- Fixes the upper end of a welded bellows under a valve's base plate, vacuum-tight and removable.
- Datum: the base plate's flat underside, on the stem's axis.
- Base plate: bore 54 mm; groove from 62 to 70 mm diameter with a 3 mm O-ring; six M5 threads on an 86 mm circle.
- Bellows: 76 mm outside, 54 inside, 0.1 mm rings; its upper end is 12 mm below the datum and is welded round its outer edge.
- Stem: 50 mm, moves up and down through the middle and sways up to 0.8 mm.
- Vacuum of 1e-7 mbar inside, one atmosphere outside.
- One per valve, 500 a year.

The hard part is welding a solid ring to 0.1 mm sheet. A thick edge would draw the heat away, so the lower end finishes in a lip 0.5 mm thick, with a relief 2 mm wide and 2 mm deep behind it. The lip has the bellows' own 76 mm diameter, so both edges meet.

The disc is 98 mm across and 8 mm thick, with six 5.5 mm holes. A neck carries the lip 4 mm below it, where the weld can be reached from the side. The screw heads, 8.5 mm wide, clear the neck by 0.75 mm. The bore is 54 mm, flush with bellows and plate, and leaves the stem 2 mm a side.

It is turned from 316L, with the sealing face finished last and left plain, since the O-ring's groove is in the plate. Electropolishing comes before welding, so that no acid enters the bellows.

CAD program (FreeCAD, mm):

```python
"""Bellows flange."""

import math

import FreeCAD as App
import Part
from FreeCAD import Vector

CLEARANCE = {3: 3.4, 5: 5.5, 6: 6.6, 8: 9, 10: 11}
FOOT_D = 72
BELLOWS_OD = 76
BELLOWS_ID = 54
NECK_D, NECK_T, NECK_H = 98, 8, 12
LIP_T, LIP_RELIEF = 0.5, 2  # the thin edges that the bellows is welded to
NECK_RELIEF = (FOOT_D, LIP_T - NECK_H, LIP_RELIEF)
NECK_SCREWS = [
    (43 * math.cos(math.radians(a)), 43 * math.sin(math.radians(a)))
    for a in range(0, 360, 60)
]


def sink(shape, places, d, depth):
    return shape.cut([Part.makeCylinder(d / 2, depth, Vector(x, y, -depth)) for x, y in places])


def ring(outer, inner, height):
    return Part.makeCylinder(outer / 2, height).cut(Part.makeCylinder(inner / 2, height))


def turn_grooves(shape, *grooves):
    for d, z, width in grooves:
        shape = shape.cut(ring(2 * d, d, width).translated(Vector(0, 0, z)))
    return shape


flange = Part.makeCylinder(NECK_D / 2, NECK_T, Vector(0, 0, -NECK_T))
flange = flange.fuse(Part.makeCylinder(BELLOWS_OD / 2, NECK_H, Vector(0, 0, -NECK_H))).removeSplitter()
flange = flange.cut(Part.makeCylinder(BELLOWS_ID / 2, NECK_H, Vector(0, 0, -NECK_H)))
flange = turn_grooves(flange, NECK_RELIEF)
flange = sink(flange, NECK_SCREWS, CLEARANCE[5], NECK_T)

result = flange.removeSplitter()
Part.show(result)
```
